Hold a battery pack down in a walker's electronics box, so that it stays put even if the walker falls over. Reckon with ten times its weight in any direction.

The pack weighs 1.5 kg and measures 76 mm (x) by 134 mm (y) by 70 mm high, with rounded edges. It stands on the box's floor, 2 mm aluminium sheet. The floor has two 4.5 mm holes on the pack's middle line, at x −49 and x +49. M4 × 6 screws go in from below, because nobody can reach a spanner or a nut inside. A foam pad, 64 × 30 × 6 mm, goes between the pack and your part; squeeze it by about a third. The box's front and rear walls stand 68 mm from the pack's centre.

Twelve a year. The pack gets changed every few years.

One strip over the pack stops it rising and moving in x, but it could still slide out lengthwise. I add a second strip across the top with a tab over each end. Both are one cross-shaped blank of 2 mm 5052, laser-cut and folded six times; this alloy takes a 2 mm inside radius.

The arms are 30 mm wide, like the pad. They leave 0.5 mm beside the pack on every side and 4 mm above it, so the 6 mm pad is squeezed by a third and takes up the pack's tolerance in height.

The tabs reach 24 mm below the underside of the top. Ten times the pack's weight is 147 N. Even at a tab's tip it makes only 3.5 N m, or 177 MPa, below the alloy's yield strength of about 190 MPa.

The feet turn outward and end 55.5 mm from the centre. Each has a 5.4 mm hole for an M4 clinch nut, so the screws find their thread from below.

The part in CadQuery (millimetres):

```python
"""Battery strap. A hoop across the pack, and a tab over each of its ends."""

import cadquery as cq

SHEET_T = 2
BEND_R = 2
BATTERY = (76, 134, 70)
STRAP_W = 30
STRAP_FOOT = 16
STRAP_TAB = 25
PAD_GAP = 4
STRAP_PITCH = BATTERY[0] + 2 * SHEET_T + STRAP_FOOT + 2
CLINCH_HOLE = {3: 4.2, 4: 5.4}

MID = SHEET_T / 2

side, end, top = BATTERY[0] / 2 + MID + 0.5, BATTERY[1] / 2 + MID + 0.5, BATTERY[2] + PAD_GAP + MID


def at_bend(edge):
    """True for the edges at the legs of the hoop, not at the tips of its feet."""
    return abs(edge.Center().x) < side + SHEET_T


half = [
    (side - MID, top - MID),
    (side - MID, 0),
    (side + STRAP_FOOT, 0),
    (side + STRAP_FOOT, SHEET_T),
    (side + MID, SHEET_T),
    (side + MID, top + MID),
]
hoop = (
    cq.Workplane("XZ")
    .polyline(half + [(-x, z) for x, z in reversed(half)])
    .close()
    .extrude(STRAP_W / 2, both=True)
)
hoop = hoop.edges("|Y and (not (>Z or <Z))").filter(at_bend).fillet(BEND_R)
hoop = hoop.edges("|Y and (>Z or <Z)").filter(at_bend).fillet(BEND_R + SHEET_T)

tabs = (
    cq.Workplane("YZ")
    .polyline([
        (-end - MID, top - STRAP_TAB),
        (-end - MID, top + MID),
        (end + MID, top + MID),
        (end + MID, top - STRAP_TAB),
        (end - MID, top - STRAP_TAB),
        (end - MID, top - MID),
        (-end + MID, top - MID),
        (-end + MID, top - STRAP_TAB),
    ])
    .close()
    .extrude(STRAP_W / 2, both=True)
)
tabs = tabs.edges("|X and (not (>Z or <Z))").fillet(BEND_R)
tabs = tabs.edges("|X and >Z").fillet(BEND_R + SHEET_T)

holes = (
    cq.Workplane("XY")
    .pushPoints([(i * STRAP_PITCH / 2, 0) for i in (-1, 1)])
    .circle(CLINCH_HOLE[4] / 2)
    .extrude(SHEET_T)
)

result = hoop.union(tabs).cut(holes)
```
